Job: press a pack of spring leaves against its support in a vibrating feeder, without nicking the leaves where they bend.

- The support is a bar end of 9.525 x 25.4 mm, its long edges rounded to 1 mm. The leaves leave the grip across those long edges.
- From the centre, two M3 screws stand 6 mm either side along the 25.4 mm. A 3 mm dowel comes through the middle and must pass.
- At half of the places M3 screw heads, 5.5 mm wide, bear on the clamp. At the others a voice coil's flat cap is screwed against it.
- The pack is 2.4 mm high. The M3 x 12 screws should still hold at least 5 mm of thread.

Each grip sees a bending moment of 0.73 N m, reversing at about 40 Hz. Dry workshop air. Eight per feeder, 1,600 a year.

The leaf must roll onto a round edge, not bend over a corner. Round-edged flat bar already has that shape, so the clamp is simply a length of it: 9.525 mm wide, with 1 mm radii on the long edges, sawn to 25.4 mm. It grips the leaves along the same lines as the support opposite.

Mild steel spreads the pressure of two screws over the full width better than aluminium of the same height. At 3 mm thick, the M3 x 12 screw keeps 12 − 3 − 2.4 = 6.6 mm in the thread.

The reversing moment, taken over the 3.8 mm from the centre to the edge of the flat, is about 190 N. Two tightened M3 screws hold well above that.

Three holes of 3.4 mm are drilled in one jig. The middle one lets the dowel through without touching it. Tumbling removes the saw burr, and zinc plating keeps off rust.

The part in CadQuery (millimetres):

```python
"""Flexure clamp. Round-edged flat bar."""

import cadquery as cq

CLEAR = {2.5: 2.9, 3: 3.4, 4: 4.5, 5: 5.5, 6: 6.6, 8: 9}
FLEXURE_CLAMP_T = 3
GRIP_R = 1
FLEXURE_SCREW_PITCH = 12
PUSH_ROD = (9.525, 25.4)


def in_pairs(points):
    """The two screws either side of each point, along y."""
    return [(x, y + s * FLEXURE_SCREW_PITCH / 2) for x, y in points for s in (-1, 1)]


clamp = (
    cq.Workplane("XY")
    .box(*PUSH_ROD, FLEXURE_CLAMP_T, centered=(True, True, False))
    .edges("|Y")
    .fillet(GRIP_R)
    .faces(">Z")
    .workplane(origin=(0, 0, FLEXURE_CLAMP_T))
    .pushPoints([(0, 0), *in_pairs([(0, 0)])])
    .hole(CLEAR[3])
)

result = clamp
```
